This part closes a fibre plug from behind and passes the cord's pull to the front body. X runs back from the plug's nose, Z up from its axis.

- Front body: 4.47 mm square outside, ending at X 12. Its socket is 3.45 square there, narrowing 0.5° a side to X 6.3, with a 2.2 slit below. Side windows span X 8.4 to 9.4 and are 1.7 high.
- Ferrule holder: its 2.65 hexagon must stop at X 6.6.
- Spring: 2.3 outside, seated at X 12.6, 5.5 N in use. A 1.3 tube slides along the axis.
- Brass cord post: 3 across, bore 1.6, starting at X 16, with a groove 0.8 wide and 2.7 across at X 17.7. The cord's crimp starts at X 19.
- Joining clip: 4.61 square pocket. It slides on from behind, must stop at X 14, and has ledges at X 18 with 0.47 of room behind them each side.
- Port: the plug must stay 4.47 square to X 12.1, and for 0.6 more behind that, as it is pushed 0.4 too far in before it clicks and needs 0.2 to spare.

Pull is 44 N plus the spring. V-0, 800,000 a year.

Moulding V-0 PA6 straight round the brass post saves a joint: the plastic fills the post's groove and bears 44/1.34 = 33 MPa there.

The square stub has 0.06 mm of play in the socket, and its front rim stops the hexagon. The spring's pocket leaves walls of 0.42 to 0.5 mm. A 2 mm keel closes the slit. The barbs catch by 0.25 mm at the top, where the front body gives least, and 0.45 mm at the bottom. Under 44 + 5.5 = 49.5 N they bear 46 MPa, the weak point in damp air. A 0.15 mm gap at the seam lets them overrun the window edges and drop in.

Collars 0.4 mm proud, sloped at the back, let the clip snap over from behind. A rib under the body stops it at X 14. Barbs, lugs and collars all lie along the mould's pull, and one core pin forms the pocket and carries the post.

The model, in CadQuery:

```python
"""Rear housing."""

import cadquery as cq

FRAME = 4.47
FRAME_R = 0.4
FRAME_L = 12.1
HALF = FRAME / 2
DRAFT, EDGE_R, BLEND = 0.5, 0.3, 0.2
SEAM, SEAM_GAP = 12, 0.15  # the gap lets the barbs overrun their windows' edges
WINDOW_X = 8.4
WINDOW_L = 1
SOCKET = 3.45
FLANGE_END = 5.3
TRAVEL = 1.3  # mating takes 0.5, the click's overtravel 0.4, and the seam shuts
SPRING_FITTED = 7.3
REAR_END = 19
LUG_X, LUG_END, LUG_OUT, LUG_TOP = FRAME_L + 0.6, 14, 0.5, -1.1  # set back from the seam, to clear a port by the overtravel of the click
STOP_W, STOP_UNDER = 2.3, 0.75  # the rib under the lug that the clip's foot pushes on
COLLAR_L, COLLAR_OUT, COLLAR_TOP = 0.9, 0.4, 1
STUB_X, STUB_PLAY, KEEL_W = FLANGE_END + TRAVEL, 0.06, 2
BARB_W, BARB_CREST, BARB_TILT = 1.55, 2.05, 0.1
POCKET_D, SPRING_FLOOR = 2.4, FLANGE_END + SPRING_FITTED
POST_D, POST_BORE, POST_X = 3, 1.6, 16
ANCHOR, GROOVE_W, GROOVE_D = 17.7, 0.8, 2.7


def turned(outline):
    """A solid of revolution about X, from (x, diameter) points."""
    return (
        cq.Workplane("XY")
        .polyline([(x, d / 2) for x, d in outline])
        .close()
        .revolve(360, (0, 0, 0), (1, 0, 0))
    )


def spring_pocket():
    """The spring's drafted pocket, and the guide tube's passage up to the post: wider than the spring's bore, which leads the tube in."""
    return turned([(STUB_X, 0), (STUB_X, POCKET_D + 0.05), (SPRING_FLOOR, POCKET_D - 0.05), (SPRING_FLOOR, POST_BORE + 0.15),
                   (POST_X, POST_BORE + 0.1), (POST_X, 0)])


def rounded_square(side):
    return cq.Sketch().rect(side, side).vertices().fillet(FRAME_R)


catch, shoulder, collar = WINDOW_X + WINDOW_L, SEAM + SEAM_GAP, REAR_END - COLLAR_L

housing = (
    cq.Workplane("YZ", origin=(shoulder, 0, 0))
    .placeSketch(rounded_square(FRAME))
    .extrude(REAR_END - shoulder)
)

# the stub that fits the front housing's socket, with a keel that closes its slit
stub = (
    cq.Workplane("ZY", origin=(shoulder, 0, 0))
    .placeSketch(rounded_square(SOCKET - STUB_PLAY))
    .extrude(shoulder - STUB_X, taper=DRAFT)
)
keel = (
    cq.Workplane("ZY", origin=(shoulder, 0, 0))
    .center(-HALF / 2, 0)
    .rect(HALF, KEEL_W)
    .extrude(shoulder - STUB_X, taper=DRAFT)
)

# its barbs, lower at the top, where the front housing's walls give least
foot = SOCKET / 2 - 0.1
low, high = BARB_CREST - BARB_TILT, BARB_CREST + BARB_TILT
barbs = (
    cq.Workplane("XY", origin=(0, 0, -BARB_W / 2))
    .polyline([(WINDOW_X, foot), (catch, foot), (catch, high), (catch - BLEND, high)])
    .close()
    .workplane(offset=BARB_W)
    .polyline([(WINDOW_X, foot), (catch, foot), (catch, low), (catch - BLEND, low)])
    .close()
    .loft()
    .mirror("XZ", union=True)
)

lug = (
    cq.Workplane("XY", origin=(LUG_X, 0, -HALF))
    .box(LUG_END - LUG_X, FRAME + 2 * LUG_OUT, HALF + LUG_TOP, centered=(False, True, False))
    .edges()
    .fillet(EDGE_R)
)
stop = (
    cq.Workplane("XY", origin=(LUG_X, 0, -HALF - STOP_UNDER))
    .box(LUG_END - LUG_X, STOP_W, STOP_UNDER + EDGE_R, centered=(False, True, False))
)

# the collar, which the clip snaps over from behind
ring = (
    cq.Workplane("XY", origin=(0, 0, COLLAR_TOP))
    .polyline([(collar, 0), (REAR_END, 0), (REAR_END, HALF), (collar + 0.3, HALF + COLLAR_OUT), (collar, HALF + COLLAR_OUT)])
    .close()
    .extrude(FRAME_R - HALF - COLLAR_TOP)
    .mirror("XZ", union=True)
)

post = turned([(POST_X, 0), (POST_X, POST_D), (ANCHOR, POST_D), (ANCHOR, GROOVE_D),
               (ANCHOR + GROOVE_W, GROOVE_D), (ANCHOR + GROOVE_W, POST_D), (REAR_END, POST_D), (REAR_END, 0)])

result = (
    housing.union(stub)
    .union(keel)
    .union(barbs)
    .union(lug)
    .union(stop)
    .union(ring)
    .cut(spring_pocket())
    .cut(post)
)
```
